Untrained staff switch a 380 V breaker with this handle, which covers a live steel lever and must keep fingers off it in every position; 100,000 are needed a year. Measured from the lever's pivot at mid-travel, the lever's tongue, 7.4 × 1.5 mm with small barbs, stands 3.9 mm above the pivot and reaches 48.5 mm out, from shoulders at a 34 mm radius. The lever swings 18° up and 15° down behind a cover window at least 11 mm wide, whose two hoods, curved to a 35.9 mm radius, end 17.7 mm above and 9.9 mm below the pivot, in a space 20.2 mm wide. Working it takes up to 50 N, the top must survive 100 N at the stops, and nothing may stand more than 64 mm out from the pivot.

The handle insulates a live lever and closes the window it moves in. Glass-filled flame-retardant PA6 is injection moulded in red: it insulates, and stays stiff and tough under a 100 N push.

A curved skirt, from 34.04 to 35.5 mm radius, runs 0.4 mm under the hoods. It reaches 26.3 mm above the pivot and 21.5 mm below, so at either end of the swing its edge is still about 1.5 mm under a hood and no gap opens. It is 19.6 mm wide, for the 20.2 mm space.

The knob is 10.4 × 6.2 mm at its root and passes through the window. Its top is 53.5 mm from the pivot, only 5 mm beyond the tongue's tip, so the steel takes most of the bending: the solid end sees 100 × 5 = 500 N mm. The tongue sees 100 × 19.5 = 1950 N mm at its shoulders. Its section modulus is 7.4 × 1.5² / 6 = 2.78 mm³, so the stress is about 700 MPa. The lever's C45 steel yields at about 490 MPa in its ordinary hardened and tempered state, and such a tongue would stay bent from about 70 N. The lever's designer is therefore asked to have it hardened and tempered to 35 HRC after it is bent to shape. There it yields at about 900 MPa, so the tongue springs back from up to 900 × 2.78 / 19.5 = 128 N and meets the 100 N.

The socket is up to 0.3 mm loose for most of its depth and closes to the tongue's own size over the last 3 mm. The handle therefore starts on easily. The barbs, 0.15 mm proud on each side, rub more as the socket narrows and bite fully at the end.

The model, in FreeCAD:

```python
"""Handle. Its skirt stays under both hoods of the window from ON to reset.

Round the skirt's side a finger is about 8 mm from the live lever; at the knob, about 1.2 mm of plastic lies between them.
The origin is on the lever's pivot: X across, Y up, Z out of the panel. LEVER_PIVOT, written as (Y, Z), and KNOB_TOP, a Z, are places in the whole breaker, whose Z starts at its back.
"""

import math

import FreeCAD as App
import Part
from FreeCAD import Vector

DRAFT = 0.5
LEVER_PIVOT = Vector(157.5, 31, 0)
SKIRT_R = 34
LEVER_T = 1.5
TONGUE_W = 7.4
TONGUE_L = 15
TONGUE_Y = 3.9
KNOB_Y = 3.25
KNOB_TOP = 84.5


def outline(y, w, l, z, r=0):
    """Rectangle w by l around (0, y) at height z, with corners of radius r."""
    a, b = w / 2 - r, l / 2 - r
    corners = [Vector(a, y + b, z), Vector(-a, y + b, z), Vector(-a, y - b, z), Vector(a, y - b, z)]
    if not r:
        return Part.makePolygon(corners + corners[:1])
    arcs = [Part.makeCircle(r, c, Vector(0, 0, 1), 90 * i, 90 * i + 90) for i, c in enumerate(corners)]
    edges = []
    for arc, following in zip(arcs, arcs[1:] + arcs[:1]):
        start = arc.valueAt(arc.LastParameter)
        end = following.valueAt(following.FirstParameter)
        edges += [arc, Part.LineSegment(start, end).toShape()]
    return Part.Wire(edges)


def block(y, w, l, z0, z1, r=0, draft=DRAFT):
    """Drafted pad or pocket, w by l at z0 and narrower at z1."""
    inset = (z1 - z0) * math.tan(math.radians(draft))
    bottom = outline(y, w, l, z0, r)
    top = outline(y, w - 2 * inset, l - 2 * inset, z1, r - inset if r else 0)
    return Part.makeLoft([bottom, top], True, True)


handle = Part.makeCylinder(SKIRT_R + 1.5, 20, Vector(10, 0, 0), Vector(-1, 0, 0))
handle = handle.cut(Part.makeCylinder(SKIRT_R + 0.04, 20, Vector(10, 0, 0), Vector(-1, 0, 0)))
handle = handle.common(block(2.4, 19.6, 47.8, 20, 40))

top = KNOB_TOP - LEVER_PIVOT.y
handle = handle.fuse(block(KNOB_Y, 10.4, 6.2, SKIRT_R + 0.5, top, r=1.6)).removeSplitter()
handle = handle.makeFillet(1.3, [e for e in handle.Edges if e.CenterOfMass.z > top - 0.01])

handle = handle.cut(block(TONGUE_Y, TONGUE_W + 0.3, LEVER_T + 0.3, SKIRT_R - 1, SKIRT_R + TONGUE_L - 3))
handle = handle.cut(block(TONGUE_Y, TONGUE_W, LEVER_T, SKIRT_R - 1, SKIRT_R + TONGUE_L, draft=0))

result = handle
Part.show(result)
```
